In a welding robot's wrist, a torch cable runs close beside a small servo motor. One cover must shield the motor, lead the cable into the tube ahead and close the belt room next to the motor's plate.

Datum: the cable's axis in the plane of the motor's face, Z forward.
- Motor: 40 mm square, 98 mm long behind Z = 0, axis at Y = −40.5. Two 8 mm plugs leave its −X side, 82 and 92 mm back.
- Its plate: Z = 0 to 5, X = ±42, Y = −61 to −20. Plate and motor slide ±1.5 mm in Y.
- Casting: seat at Z = 5, with M3 holes at (±35, 0) and a wall at Y = 17.5. A cheek at Y = −62.5 runs alongside the motor.
- Cable: 19 mm, with 20 mm ends. The tube has a 25 mm bore and starts at Z = 14.

The cable rubs as the wrist bends, and there is spatter. We build 300 a year.

One printed PA12 piece does all three jobs; its box, lid and funnel would need a complicated mould.

The motor's box has 2 mm walls. It clears the motor by 1.5 mm at the sides and toward the cable, which is just the belt's adjustment. It is open toward the cheek, which shields that side. A 16 × 25 mm window lets both plugs out.

The lid fills the seat beside the motor plate and stops 1.5 mm short of it, so that the plate can slide. A 2.2 mm flange laps 4 mm over the plate and covers that gap.

For the cable, a funnel narrows from 27 to 23 mm, so the 20 mm ends pass with 1.5 mm a side. Its snout ends at Z = 12, 2 mm before the tube. The box's wall stands 7.5 mm from the cable when that lies on its axis. Two gussets brace the long box against the lid, and two M3 screws hold it all.

The part in build123d (millimetres):

```python
"""Wrist motor cover. Closes the J6 belt's room, guides the torch cable and keeps it off the motor; the motor's face is z = 0."""

import math
from build123d import *

METRIC = {3: (0.5, 3.4, 5.5, 2.5), 4: (0.7, 4.5, 7, 3), 5: (0.8, 5.5, 8.5, 4), 6: (1, 6.6, 10, 5), 8: (1.25, 9, 13, 6), 10: (1.5, 11, 16, 8), 14: (2, 15.5, 21, 12)}
MOTOR_40 = dict(square=40, pilot=30, spigot=2.5, pcd=46, screw=4, ears=2, flange=6, length=98, cap=22, shaft=8, out=25, key=(3, 1.2, 18), end_screw=3, sockets=((82, 8), (92, 8)), reach=20)
WRIST_WAVE = dict(ratio=50, small=16, screws=(3, 4, 3), outputs=8, tapped=(10, 5.9), web=7)
WAVE_25 = dict(WRIST_WAVE, size=25, od=103, flange=11, seat=7.5, pcd=94, body=85, nose=80, front=17, depth=20, face=21, output=72, output_pcd=58, output_start=22.5, grip=9, bore=29, shaft=35, input=41, input_pcd=35, end=26, master=15, teeth=32, belt=41, guide=54)
BELT_PITCH = 5
MOTOR_PLATE = 5
J6_COVER_SCREWS = [(-35, 0), (35, 0)]
J6_PLATE = (-42, -61, 42, -20)
J6_LID = (-42, -18.5, 42, 17)
COVER_EAR = 2.5
CORE_TUBE = dict(od=28, bore=25, collar=33, thick=2, length=73, nose=27)  # an insulator, so that spatter cannot bridge from the torch cable's end to the wrist


def rounded(corners, z=0):
    """A closed wire at height z through corners (x, y, radius), listed anticlockwise."""
    arcs = []
    for before, here, after in zip(corners[-1:] + corners[:-1], corners, corners[1:] + corners[:1]):
        p = Vector(*here[:2], z)
        u, v = ((Vector(*c[:2], z) - p).normalized() for c in (before, after))
        half = math.radians(u.get_angle(v)) / 2
        reach = here[2] / math.tan(half)
        arcs.append((p + u * reach, p + (u + v).normalized() * (here[2] / math.sin(half) - here[2]), p + v * reach))
    return Wire([e for arc, following in zip(arcs, arcs[1:] + arcs[:1]) for e in (Edge.make_three_point_arc(*arc), Edge.make_line(arc[2], following[0]))])


def turned(profile, at=Plane.XY, arc=360):
    """A solid of revolution about the plane's normal, from points (radius, height) or (radius, height, corner radius)."""
    points = [Vector(p[0], 0, p[1]) for p in profile]
    face = Face(Wire.make_polygon(points))
    for point, p in zip(points, profile):
        if len(p) > 2:
            face = face.fillet_2d(p[2], [face.vertices().sort_by_distance(point)[0]])
    return at * Solid.revolve(face, arc, Axis.Z)


def box_outline(x0, y0, x1, y1, r):
    return [(x0, y0, r), (x1, y0, r), (x1, y1, r), (x0, y1, r)]


def along_x(x=0, y=0, z=0, way=1):
    """A plane square to X whose own y is Y."""
    return Plane((x, y, z), (0, 0, -way), (way, 0, 0))


def along_y(y=0, x=0, z=0, way=1):
    """A plane square to Y whose own x is X."""
    return Plane((x, y, z), (1, 0, 0), (0, way, 0))


def level(z=0, x=0, y=0, way=1):
    """A plane square to Z whose own x is X."""
    return Plane((x, y, z), (1, 0, 0), (0, 0, way))


def spot(axis, at, height):
    """The point at that height along an axis such as "-Y", and at (x, y), (x, z) or (y, z) across it."""
    return Vector(*at[: (k := "XYZ".index(axis[1]))], height, *at[k:])


def facing(axis, at=(0, 0), height=0):
    """A plane through that point which looks along the axis."""
    way = 1 if axis[0] == "+" else -1
    return {"X": along_x, "Y": along_y, "Z": level}[axis[1]](**dict(zip("xyz", spot(axis, at, height))), way=way)


def prism(axis, corners, low, high):
    """An outline across an axis, drawn straight from low to high."""
    across = Plane(spot(axis, (0, 0), low), spot(axis, (1, 0), 0), spot(axis, (1, 0), 0).cross(spot(axis, (0, 1), 0)))
    return Solid.extrude(across * Face(rounded(corners)), spot(axis, (0, 0), high - low))


def rod(d, low, high, at=(0, 0), axis="+Z", mode=Mode.ADD):
    """A plain cylinder in the piece being built."""
    add(Solid.make_cylinder(d / 2, abs(high - low), facing("+" + axis[1], at, min(low, high))), mode=mode)


def belt_span(wave):
    """Distance between the axes of a strain wave unit and its motor."""
    small, large = (n * BELT_PITCH / (2 * math.pi) for n in (wave["small"], wave["teeth"]))
    span = wave["belt"] * BELT_PITCH / 2
    for _ in range(40):
        a = math.asin((large - small) / span)
        span = (wave["belt"] * BELT_PITCH - large * (math.pi + 2 * a) - small * (math.pi - 2 * a)) / (2 * math.cos(a))
    return span


J6_MOTOR = (0, -belt_span(WAVE_25))

half, length, wall, play = MOTOR_40["square"] / 2 + 1.5, MOTOR_40["length"] + 2, 2, 0.3
(x0, _, x1, y1), open_side, inner, way = J6_LID, J6_PLATE[1], J6_MOTOR[1] + half, CORE_TUBE["bore"] / 2 - 1
(power, _), (encoder, _) = MOTOR_40["sockets"]
with BuildPart() as cover:
    add(prism("+Z", [(-half - wall, open_side, 0.5), (half + wall, open_side, 0.5), (half + wall, inner + wall, 5), (-half - wall, inner + wall, 5)], -length - wall, -play))
    add(prism("+Z", box_outline(x0, J6_PLATE[3] - 4, x1, y1, 4), -COVER_EAR, -play))  # laps over the motor plate
    add(prism("+Z", box_outline(*J6_LID, 4), -play, MOTOR_PLATE))
    for side in (1, -1):  # gussets
        add(prism("+X", [(inner - 8, -1, 0.2), (inner - 8, -length / 2, 1), (y1, -1, 0.2)], side * (half + wall / 2) - wall / 2, side * (half + wall / 2) + wall / 2))
    rod(2 * (way + wall), MOTOR_PLATE, MOTOR_PLATE + 7)
    add(turned([(0, -COVER_EAR), (way + 2, -COVER_EAR), (way, 1), (way, MOTOR_PLATE + 7), (0, MOTOR_PLATE + 7)]), mode=Mode.SUBTRACT)
    add(prism("+Z", box_outline(-half, open_side - 5, half, inner, 3), -length, 0), mode=Mode.SUBTRACT)
    add(prism("+X", box_outline(J6_MOTOR[1] - 8, -encoder - 7, J6_MOTOR[1] + 8, -power + 8, 3), -half - wall, -half), mode=Mode.SUBTRACT)  # for both plugs
    for at in J6_COVER_SCREWS:
        rod(METRIC[3][1], -COVER_EAR, MOTOR_PLATE, at, mode=Mode.SUBTRACT)

result = cover.part
```
